At the end of a retracting cord, this piece stops against the reel's outlet and carries a wire link below it; distances run down from the centre of its top. The outlet is an 8.2 mm neck with a flared mouth 4.2 mm wide, and the 0.7 mm cord ends in a 1.6 mm knot that must be hidden and is tied after threading. The link's two ends, of 1.5 mm wire, enter from opposite sides on one line 7.4 mm down, stop 2.4 mm apart and must swing freely, with 8.2 mm of room between the link's sides; the chain may be tugged with 30 N, and 500,000 pieces a year are required.

The top has to cover the flared mouth, so it is a rib 7.4 mm across with rounded edges, whose flat is still 5.4 mm wide. A second rib and a 5.8 mm waist lead down to a ball of 7.8 mm, which fits between the link's sides.

The cord enters through a 1 mm hole, 2 mm long. Below that the bore widens to 2.2 mm and runs out through the bottom. The knot is tied outside and pulled up until it seats on the step, out of sight.

The cross hole is 3.2 mm in the middle and opens to about 3.6 mm at both sides, which gives draft and lets the 1.5 mm wire swing. The piece is ABS, moulded with its parting along the axis, so the cross hole lies along the pull and only the cord bore needs a slide. The thin plastic below the cross hole carries the 30 N tug and has to be tested.

The part in CadQuery (millimetres):

```python
"""Bob."""

from math import radians, tan
import cadquery as cq

DRAFT = 1  # degrees
CORD_HOLE = 1
BALL_D, BALL_AT, RIB_D, RIB_T, RIB_PITCH, WAIST_D = 7.8, 6.9, 7.4, 2, 2.1, 5.8
EYE_D, EYE_AT = 3.6, 7.4
KNOT_BORE, KNOT_SEAT = 2.2, 2
SLOPE = tan(radians(DRAFT))


def cord_bore(length=20):
    """The bob's cord hole, and the recess under it that hides the knot."""
    return (
        cq.Workplane("XY")
        .polyline([
            (0, 0),
            (0, -length),
            (KNOT_BORE / 2 + (length - KNOT_SEAT) * SLOPE, -length),
            (KNOT_BORE / 2, -KNOT_SEAT),
            (CORD_HOLE / 2, -KNOT_SEAT),
            (CORD_HOLE / 2, 0),
        ])
        .close()
        .revolve(360, (0, 0, 0), (0, 1, 0))
    )


ball = (
    cq.Workplane("XY")
    .moveTo(0, -BALL_AT + BALL_D / 2)
    .threePointArc((BALL_D / 2, -BALL_AT), (0, -BALL_AT - BALL_D / 2))
    .close()
    .revolve(360, (0, 0, 0), (0, 1, 0))
)
rib = (
    cq.Workplane("XY")
    .lineTo(RIB_D / 2 - RIB_T / 2, 0)
    .threePointArc((RIB_D / 2, -RIB_T / 2), (RIB_D / 2 - RIB_T / 2, -RIB_T))
    .lineTo(0, -RIB_T)
    .close()
    .revolve(360, (0, 0, 0), (0, 1, 0))
)
waist = (
    cq.Workplane("XZ", origin=(0, -RIB_T / 2, 0))
    .circle(WAIST_D / 2)
    .extrude(BALL_AT - RIB_T)
)

bob = (
    waist.union(rib)
    .union(rib.translate((0, -RIB_PITCH, 0)))
    .union(ball)
    .cut(cord_bore())
)
for side in (1, -1):  # cross hole for the link, drafted from both sides
    bob = bob.cut(
        cq.Workplane(obj=cq.Solid.makeCone(
            EYE_D / 2 - 0.2, EYE_D / 2 + 0.03, BALL_D / 2,
            pnt=cq.Vector(0, -EYE_AT, 0), dir=cq.Vector(0, 0, side),
        ))
    )

result = bob
```
